- Suction cup that grips moulded lids on a flat border 40 mm wide, at up to 90 °C.
- Must hold at least 26 N at 60 kPa of vacuum.
- It pushes onto a metal head by hand and must seal there. Measured down from the head's flat face, 12 mm across flats: a spigot of 6.4 mm for 6 mm, then a bead 4 mm long, 9 mm across and tapering to 5.4 mm. Air leaves through the bead's end.
- The lip may lie up to 22 mm below that face.
- Wear part: 2,400 a year for new tools. Money for one simple form tool only.

Silicone stands 90 °C with a wide margin and stretches enough to pass the bead.

At 30 mm across, the cup leaves 5 mm of border on each side. Taking the seal at 27 mm, it holds 573 mm² × 0.06 N/mm² = 34 N, against the 26 N asked for.

The neck's bore is 5.6 mm and stretches 14 % over the spigot. It is 6 mm long, so it sits trapped between the head's face and the bead. A 9 mm chamber below takes the bead. The lip is 19 mm below the head, 0.6 mm thick at its edge so that it follows the surface, and thickens to a 2 mm skirt.

It is compression-moulded. Outside and inside, every diameter grows toward the lip, so a plain two-part mould opens without undercuts. The parting line runs round the top of the 4 mm rim, which keeps flash off the sealing lip.

The part in CadQuery (millimetres):

```python
"""Cup. Lip on z = 0. The neck is held between the head's hexagon and its bead."""

import cadquery as cq

SPIGOT_D, SPIGOT_L = 6.4, 6
BEAD_D = 9
CUP_D, CUP_H = 30, 19
CUP_RIM_H, CUP_RIM_R = 4, 0.5
CUP_NECK_D, CUP_NECK_Z = 15.5, 6.5
CUP_COLLAR_D, CUP_COLLAR_Z = 12, 16
CUP_ROOT_R, CUP_SHOULDER_R = 2.5, 1.5
CUP_LIP, CUP_SKIRT, CUP_SKIRT_H, CUP_DEPTH, CUP_INNER_R = 0.6, 2, 2.2, 4.2, 1.5
CUP_GRIP_D = SPIGOT_D - 0.8  # stretched 14 % over the spigot

r, neck, grip, bead, ledge = CUP_D / 2, CUP_NECK_D / 2, CUP_GRIP_D / 2, BEAD_D / 2, CUP_H - SPIGOT_L
outside = [(r, 0), (r, CUP_RIM_H), (neck, CUP_NECK_Z), (neck, CUP_COLLAR_Z), (CUP_COLLAR_D / 2, CUP_COLLAR_Z), (CUP_COLLAR_D / 2, CUP_H)]
inside = [(grip, CUP_H), (grip, ledge), (bead, ledge), (bead, CUP_DEPTH), (r - CUP_SKIRT, CUP_SKIRT_H), (r - CUP_LIP, 0)]
blends = [*zip(outside[1:], (CUP_RIM_R, CUP_ROOT_R, CUP_SHOULDER_R)), *[(corner, CUP_INNER_R) for corner in inside[3:5]]]

section = cq.Sketch().polygon([*outside, *inside, outside[0]])
for corner, radius in blends:
    section = section.reset().vertices(cq.selectors.NearestToPointSelector((*corner, 0))).fillet(radius)
section = section.reset()

result = cq.Workplane("XZ").placeSketch(section).revolve(360, (0, 0, 0), (0, 1, 0))
```
